- The part turns a robot's forearm square to its elbow joint and carries the wires round the corner.
- Datum: the point where the elbow axis (z) meets the forearm axis (x).
- Elbow joint, face at z = 48: 90 mm spigot, 6 mm long; eight M4 screws on a 100 mm circle, 15° either side of each axis; radial M3 locating screw on the +x side, 3.8 mm below the face. The joint's flange is 113 mm across.
- Forearm tube, starting at x = 81: 72 mm outside, bored 65 mm for 25 mm. A keyway on the +z side takes a 3 mm dowel at x = 84.5 and reaches radius 34.5.
- A 3 mm rubber ring fills the seam in front of the tube.
- Load: 207 N m of bending at starts.
- Needed: 2,000 a year. Low mass matters, since the shoulder carries it.

The shape has to shrink from 115 to 72 mm while it turns 90°, and be hollow. Milling that passage from solid is hardly possible, so I cast it in A356 in a gravity die with a sand core. Two thousand a year pay for the die.

The curved wall is nominally 4.5 mm. It thickens to a ring 13 mm deep at the elbow face, because the M4 threads with their core holes go 10.6 mm deep. The elbow's bore and the outside of the tube's spigot are cast with 1.5 mm of stock and the ends with 3 mm, then machined, so that both interfaces are true to each other.

The tube goes on a spigot 64.9 mm across and 24 mm long, which leaves a 0.05 mm glue line and lets the tube stop on the shoulder. With its 56 mm bore the spigot sees about 207,000 / 11,960 = 17 MPa, and about three times that at the edge of the dowel hole, still below the alloy's yield. A step 70 mm across seats the rubber ring. Paint finishes the outside.

The model, in build123d:

```python
"""Elbow bend."""

import math
from functools import cache
from build123d import *

SHOULDER_OFFSET = 140.5  # J1 to the upper arm
ELBOW_OFFSET = 121.5  # upper arm to forearm
WRIST_OFFSET = 102.5  # forearm to J5, and J4 to J6
PITCH = {3: 0.5, 4: 0.7, 5: 0.8, 6: 1, 8: 1.25}
LEAD_IN = 0.4  # chamfer on bores, spigots and shaft ends
BOND = 0.05  # glue line
STOCK, END_STOCK = 1.5, 3  # in the bores of a casting, and on its ends, which take the draft
MODULE = dict(
    name=("Large", "Small"),
    r=(59.5, 39),  # barrel
    end=(-64.5, -49),  # its output end
    port_r=(57.5, 37),
    port=(67, 45.5),  # face of the side port
    reach=(SHOULDER_OFFSET, WRIST_OFFSET),  # to the axis of the next module
    blend=(5, 4),  # between barrel and port
    relief=(0.8, 0.8),  # arched recess on each flank
    arch=(((-0.88, 0), (-0.66, 0.33), (-0.2, 0.5), (0.4, 0.3), (0.88, 0)), ((-1.15, 0), (-1, 0.15), (-0.58, 0.3), (0, 0.52), (0.42, 0.6), (0.78, 0.4), (0.88, 0))),  # its outline, in barrel radii
    arch_foot=(4, -4),  # from the output end: the large one leaves a bead, the small one runs out and round the back
    skirt=(45, 30),  # sloping edge of the cap, on the axis
    rim=(46.5, 31),  # sloping rim under it
    top=(81, 58),  # face of the cap
    cap_edge=(7, 3.5),
    bay=(55.5, 35.5),  # inside radius
    sleeve=(47, 28.5),  # outside radius of the motor sleeve
    rib_angles=((30, 90, 150, 210, 270, 330), (45, 135, 225, 315)),  # sleeve to wall
    rib=(9, 7),
    m=(4, 3),  # thread of coupling, reducer and plate screws
    couple_r=(50, 31.5),
    couple_angles=(tuple(90 * k + s for k in range(4) for s in (15, 75)), tuple(22.5 + 45 * k for k in range(8))),
    couple_screw=(12, 10),
    twist=(10, 12),  # of the keyhole coupling
    spigot=(45, 27.5),
    locating_screw=(12, 10),
    locating_seat=(55.5, 35.5),  # radius under its head
    flange_r=(56.5, 36.5),  # also the land on the housing
    flange_rim=(4.5, 3),
    flange_web=(5.5, 4),
    gear_size=(25, 14),  # hat-type strain wave reducer
    ratio=(121, 101),
    gear_r=(55, 35),
    gear_bolt_r=(51, 32),
    gear_bolts=(12, 8),
    gear_screw=(35, 25),
    spline_r=(42.5, 25),
    spline_w=(10, 6),
    spline_bolt_r=(38.5, 22),
    spline_screw=(25, 16),
    teeth_r=(31.75, 17.8),
    race_r=(44, 26.5),  # crossed roller bearing
    race_w=(18, 13),
    race_step=(3, 2),  # its inner ring stands out so far
    brim=(3, 2.5),  # flexspline's brim
    brim_r=(45, 28),  # its centring bore
    front_t=(5, 3.5),  # front plate
    rear_t=(7, 5),  # rear plate
    rear_bolt_r=(50.5, 31),
    rear_screw=(16, 12),
    stator_r=(42.5, 25),
    stack=(23, 14),
    coil=(5.5, 4),  # end windings
    slots=(18, 12),
    poles=(20, 14),
    gap_r=(31.5, 17.5),  # stator bore
    rotor_r=(25.5, 13),  # rotor bore
    shaft_r=(15, 8.5),  # bearing bore
    nose_r=(13, 7.5),  # seat of the wave generator
    nose_shoulder=(0.8, 0.5),
    tail_r=(13, 8),  # seat of the brake hub, and outside of the inner seal
    press=(0.04, 0.03),  # interference of both seats
    shaft_bore=(11, 6.5),
    bearing_r=(21, 13),  # also the seal's
    bearing_w=(7, 5),  # also the seal's
    tube_r=(10, 6),  # wire tube
    tube_bore=(8, 4.25),
    mouth=(8, 5),  # its bore at the output flange, where the small one takes a bush
    tube_flange=((19, 3), (13.5, 2)),  # radius and thickness
    tube_bolt_r=(15.5, 10.5),
    tube_screw=(8, 6),  # M3 with button heads, which leave the wires no edge
    tail_bearing_r=(13.5, 9),  # 6704 and 6701, between brake hub and wire tube
    inner_seal_w=(4, 3),
    gear_seals=((34, 47, 10.5), (19.2, 29.2, 6.5)),  # radii of the O-rings on the reducer's two faces, inside its screws, and round the wire tube
    hub_r=(17.5, 11),  # brake hub under the star
    hub_flange=(23, 14),  # also the friction discs and pressure rings
    clip=((16.5, 1.5), (10.5, 1.2)),  # DIN 471: groove radius and thickness
    bearing_spring=((4, 0.8, 0.65), (3, 0.5, 0.55)),  # wave washer: waves, thickness, squeeze; 215 and 70 N hold the rotor against the wave generator's thrust
    brake_spring=((3, 0.6, 0.75), (3, 0.35, 0.7)),  # 115 and 46 N
    knob=(28, 21),  # length of the release knob, which stands above the cable bracket
    star_arm=(12.5, 6.5),  # the arms that strike the brake pin taper from this width at the hub
    star_root=(10, 5),  # their blend into the star's ring
    pin_r=(34, 21.5),  # brake pin from the axis
    brake_angle=(112, 98),  # the motor leads leave at minus this
    ring_r=(19, 14.5),  # encoder rings of 32 pole pairs
    pole=(1.5, 1.28),  # their pole width
    board_bore=(10.2, 7),
    board_angles=((75, 195, 285, 345), (20, 150, 282)),  # the board's own standoffs
    post_r=(49, 30.5),  # standoffs and cap screws
    post_angles=((45, 135, 225, 315), (60, 180, 300)),
    posts=((40, 15), (35, 8)),  # under the cable bracket and the cap; they pass the board without touching it
    way_w=(12, 9),  # notch for the wires from the port
    brake_way=(96, 124),  # angle of the board's notch for the brake leads
    sockets=(dict(J1=(32, -16, 90), J2=(-32, -16, 90), J3=(37, 16, 0), J4=(-32, 16, 0), J5=(13.5, -30, 0), J6=(4, 37, 0), J7=(-6, -48, 90)),
             dict(J1=(20, -11, 90), J2=(-22, -9, 295), J3=(21, 12, 0), J4=(-22, 8, 0), J5=(3, -21.5, 90), J6=(-11, 17, 0), J7=(10, -18, 90))),  # x, y, heading
    grommet=((7.5, 10, 12.5), (4, 6, 8)),  # radius of its bore, its hole and its flanges
    sliding_t=(1.2, 0.8),  # sliding ring
    band_t=(1.8, 1.7),  # seam band
    band_stretch=(1.15, 0.75),  # it is moulded 2 % under size
    bundle_r=(2, 2),  # a wire set
    tie_r=((20, 28), (15.5,)),  # ties on the cable bracket's arm, at the end of the slack loops
    lead_in=(20, 15),  # where the wires come down in front of a terminal
    tails=(dict(port=(75, 55), tube=(48, 28), leads=(42, 41, 22, 50)), dict(port=(55, 45), tube=(55, 26), leads=(37, 34, 28, 42))),  # free lengths: power and bus; winding, phases, thermistor and brake
    amps=((9, 15), (3, 5.5)),  # in a phase: the most without end, and the drive's limit, which gives the peak torque
    rated=(87, 10),  # N m, the reducer's for its full life at 2000 rpm
    peak=(207, 34),
    speed=(150, 180),  # degrees a second
)
SEAM_LAP = 1.8
SEAM_PLAY = 0.2
SPIGOT_LENGTH = 6
LOCATING_DEPTH, LOCATING_FACE = 3.8, 5.5  # locating screw behind the port's face; its spot face starts so far above the seat
SEAT_RING = 11  # wall that carries the reducer
PILOT = 2  # centring steps
DIAPHRAGM_ROOM = 1.2  # of the flexspline's brim, which the front plate's register leaves free
WAVE_TRAVEL = 0.3  # what a fitted wave washer has left until it is flat
LINING_T = 0.5
PRESSURE_T = 1
STAR_T = 1
ENCODER_T, ENCODER_GAP, ENCODER_HUB = 2.5, 1.4, 5  # the gap includes the reading chip
ENCODER_LIP = 1
TUBE_STEP = 0.5
TAIL_BEARING_W = 4
BOARD_T = 1.6
BOARD_POST = 20
BRACKET_T = 1.5
LINK_PIN = 3
FORE_PIN = 6
FORE_PIN_AT = 3.5
FORE_R = 36
FORE_BORE = 32.5
FORE_PLUG = 25
FORE_PLUG_BORE = 28
SEAM_W = 3
SEAM_R = 35
BEND_NOSE = 78  # J3 to the forearm's first seam
BEND_CENTRE_X = 68
BEND_ROWS = ((0, 10.5, 115), (15, 10.5, 111), (30, 10.5, 102), (45, 11, 91), (60, 11.5, 81.5), (75, 12, 75), (90, 12, 2 * FORE_R))  # angle, throat radius, diameter
BEND_WALL, BEND_RING = 4.5, 13


class Module:
    """One column of MODULE, and the heights that follow from it, from the output to the cap."""

    def __init__(j, column):
        vars(j).update({key: pair[column] for key, pair in MODULE.items()})
        j.mate = j.port - j.reach  # coupling face of the output flange
        j.tube_foot = j.mate - j.tube_flange[1]
        j.spline = j.mate + j.flange_web
        j.race = j.spline + j.spline_w + j.race_step
        j.front = j.race + j.race_w + j.brim
        j.gear_pilot = j.front - j.brim + DIAPHRAGM_ROOM
        j.seat = j.front + j.front_t
        j.floor = j.seat + SEAT_RING
        j.front_bearing = j.seat + PILOT - j.bearing_w
        j.seal = j.front_bearing - 1.5 - j.bearing_w
        j.stator = j.seat + PILOT + 1 + j.coil
        j.stator_end = j.stator + j.stack
        j.deck = j.stator_end + j.coil + 1 + PILOT
        j.rear = j.deck + j.rear_t
        j.rear_bearing = j.rear - 2 - j.bearing_spring[1] - WAVE_TRAVEL - j.bearing_w
        j.star = j.rear + 3
        j.pressure = j.star + STAR_T + LINING_T
        j.groove = j.pressure + 2 * PRESSURE_T + j.brake_spring[1] + WAVE_TRAVEL
        j.board = j.rear + BOARD_POST
        j.motor_ring = j.board - ENCODER_GAP - ENCODER_T
        j.hub_top = j.motor_ring + ENCODER_LIP
        j.tail_bearing = j.hub_top - 0.3 - TAIL_BEARING_W
        j.tail = j.tail_bearing - 0.5 - j.inner_seal_w
        j.output_ring = j.board + BOARD_T + ENCODER_GAP
        j.tube_end = j.output_ring + ENCODER_T + ENCODER_HUB - ENCODER_LIP
        j.tube_seat = j.tube_r - TUBE_STEP
        j.bracket = j.rear + j.posts[0]
        j.boss = j.bracket + BRACKET_T + j.posts[1]
        j.seam = j.end + SEAM_LAP - SEAM_PLAY
        j.plate_r = j.bay - 1
        j.way_r = (j.sleeve + j.bay) / 2  # the wires pass between sleeve and wall
        j.tab = j.way_r - j.bundle_r - 0.5
        j.washer_t = {3: 0.5, 4: 0.8}[j.m]
        j.gear_angles = tuple((k + 0.5) * 360 / j.gear_bolts for k in range(j.gear_bolts))


LARGE = Module(0)
BEND_FACE = ELBOW_OFFSET + LARGE.mate
BEND_PLUG = SEAM_W + FORE_PLUG - 1  # the tube stops on the shoulder here, and on the tip at the wrist
PORT_THREAD = 8.5
PORT_DEPTH = SPIGOT_LENGTH + 0.5
UP = (Align.CENTER, Align.CENTER, Align.MIN)
DOWN = (Align.CENTER, Align.CENTER, Align.MAX)


def polar(r, *angles):
    return [(r * math.cos(math.radians(a)), r * math.sin(math.radians(a))) for a in angles]


def level(z):
    return Plane.XY.offset(z)


def broken(corners):
    """A half section of (r, z) corners, anticlockwise; a third number chamfers that corner."""
    points = []
    for before, corner, after in zip(corners[-1:] + corners, corners, corners[1:] + corners[:1]):
        if len(corner) == 2:
            points.append(corner)
            continue
        for other in (before, after):
            f = corner[2] / math.dist(corner[:2], other[:2])
            points.append((corner[0] + f * (other[0] - corner[0]), corner[1] + f * (other[1] - corner[1])))
    return points


def half_section(corners):
    with BuildSketch(Plane.XZ) as section:
        Polygon(*broken(corners), align=None)
    return section.sketch


def turned(corners):
    with BuildPart() as piece:
        revolve(half_section(corners), Axis.Z)
    return piece.part


def drill(plane, points, d, depth):
    with Locations(*[plane.location * Pos(*p) for p in points]):
        Cylinder(d / 2, depth, align=DOWN, mode=Mode.SUBTRACT)


def tap(plane, points, m, depth):
    """Blind threads; the core hole goes three pitches deeper."""
    drill(plane, points, m, depth)
    drill(plane, points, m - PITCH[m], depth + 3 * PITCH[m])


def locating_place(j):
    return Pos(j.locating_seat, 0, -LOCATING_DEPTH) * Rot(0, 90, 0)


def port_holes(j, plane):
    """The female half of a coupling: eight threads, and the locating screw's thread with its spot face."""
    tap(plane, polar(j.couple_r, *j.couple_angles), j.m, PORT_THREAD)
    side = Plane(plane.location * locating_place(j))
    drill(side.offset(LOCATING_FACE), [(0, 0)], 6, LOCATING_FACE)
    drill(side, [(0, 0)], 3, j.locating_seat - j.spigot + 1)


def port_bore(j):
    return turned([(0, -PORT_DEPTH), (j.spigot, -PORT_DEPTH), (j.spigot, -LEAD_IN), (j.spigot + LEAD_IN, 0), (0, 0)])


def bend_sections(wall):
    """Round sections through the reducing bend, from the J3 coupling to the forearm."""
    centre = Plane((BEND_CENTRE_X, 0, BEND_FACE))
    rows = [(centre.rotated((0, -angle, 0)).location * Pos(-throat - d / 2, 0), d / 2) for angle, throat, d in BEND_ROWS]
    return [Face(Wire.make_circle(r - wall, Plane(place))) for place, r in rows]


@cache
def bend_skin():
    """The outside of the elbow bend as cast."""
    with BuildPart() as skin:
        loft(bend_sections(0))
        extrude(skin.faces().sort_by(Axis.X)[-1], BEND_NOSE - BEND_CENTRE_X)
        with Locations((0, 0, BEND_FACE)):
            Cylinder(LARGE.port_r - 0.5, END_STOCK, align=UP)
        with Locations(Plane.YZ.offset(BEND_NOSE)):
            Cylinder(FORE_R - 0.3, SEAM_W + STOCK, align=UP)
            Cylinder(FORE_BORE + STOCK, BEND_PLUG + END_STOCK, align=UP)
    return skin.part


@cache
def bend_core():
    with BuildPart() as core:
        loft(bend_sections(BEND_WALL))
        split(bisect_by=level(BEND_FACE - BEND_RING), keep=Keep.BOTTOM)
        with Locations((0, 0, BEND_FACE - BEND_RING - 1)):
            Cylinder(LARGE.spigot - STOCK, 30, align=UP)
        with Locations(Plane.YZ.offset(BEND_CENTRE_X - 5)):
            Cylinder(FORE_PLUG_BORE, 60, align=UP)
    return core.part


def bend_pin_plane():
    return Plane((BEND_NOSE + SEAM_W + FORE_PIN_AT, 0, FORE_BORE))


@cache
def make_elbow_bend():
    plug, tip = FORE_BORE - BOND, BEND_PLUG
    with BuildPart() as bend:
        add(bend_skin())
        add(bend_core(), mode=Mode.SUBTRACT)
        drill(level(BEND_FACE + END_STOCK), [(0, 0)], 2 * LARGE.port_r - 0.5, END_STOCK)
        add(Pos(0, 0, BEND_FACE) * port_bore(LARGE), mode=Mode.SUBTRACT)
        port_holes(LARGE, level(BEND_FACE))
        nose = [(SEAM_R, 0), (FORE_R - 0.1, 0), (FORE_R - 0.1, tip + 2 * END_STOCK), (0, tip + 2 * END_STOCK), (0, tip), (plug, tip, LEAD_IN), (plug, SEAM_W), (SEAM_R, SEAM_W)]
        add(Plane.YZ.offset(BEND_NOSE).location * turned(nose), mode=Mode.SUBTRACT)  # spigot for the tube
        drill(bend_pin_plane(), [(0, 0)], LINK_PIN, FORE_PIN)
    return bend.part


result = make_elbow_bend()
```
